- Closes the lower end of a machine stand's leg tube and takes the levelling foot.
- Leg: square steel tube, 35 × 35 mm outside, 2 mm wall, 2 mm corner radius. A 35 mm rail butts against one side, across the joint, so nothing may stand out past the tube.
- Levelling foot: M12 stud on the tube's axis, screwed in from below and locked by a 6 mm high nut under the plate. The stud must be free to run up into the tube.
- The machine weighs 115 kg. On an uneven floor two feet carry it, about 600 N each, and the stand gets pushed sideways.
- Indoor workshop floor.
- 240 a year, four to a machine.

The plate has to turn an open tube end into a strong M12 thread without adding anything outside the leg. It is a 35 mm square with the tube's own 2 mm corner radius, so the rail's end fits flat across the joint.

The thickness comes from the thread. At 12 mm the stud has one full diameter of engagement, more than the 10.8 mm of a standard M12 nut. The 600 N of weight needs far less; the depth is for sideways shoves, which try to lever the stud out.

The thread goes right through, so the foot can be screwed up into the hollow leg. Mild steel S235 welds readily to the tube. The outline is laser cut from 12 mm plate, then the hole is drilled and tapped. The plate is welded to the leg before the stand is powder coated.

The model, in CadQuery:

```python
"""Foot plate."""

import cadquery as cq

TUBE = 35
TUBE_R = 2
FOOT_PLATE = 12

result = (
    cq.Workplane("XY")
    .rect(TUBE, TUBE)
    .extrude(FOOT_PLATE)
    .edges("|Z")
    .fillet(TUBE_R)
    .faces(">Z")
    .workplane()
    .hole(12)
)
```
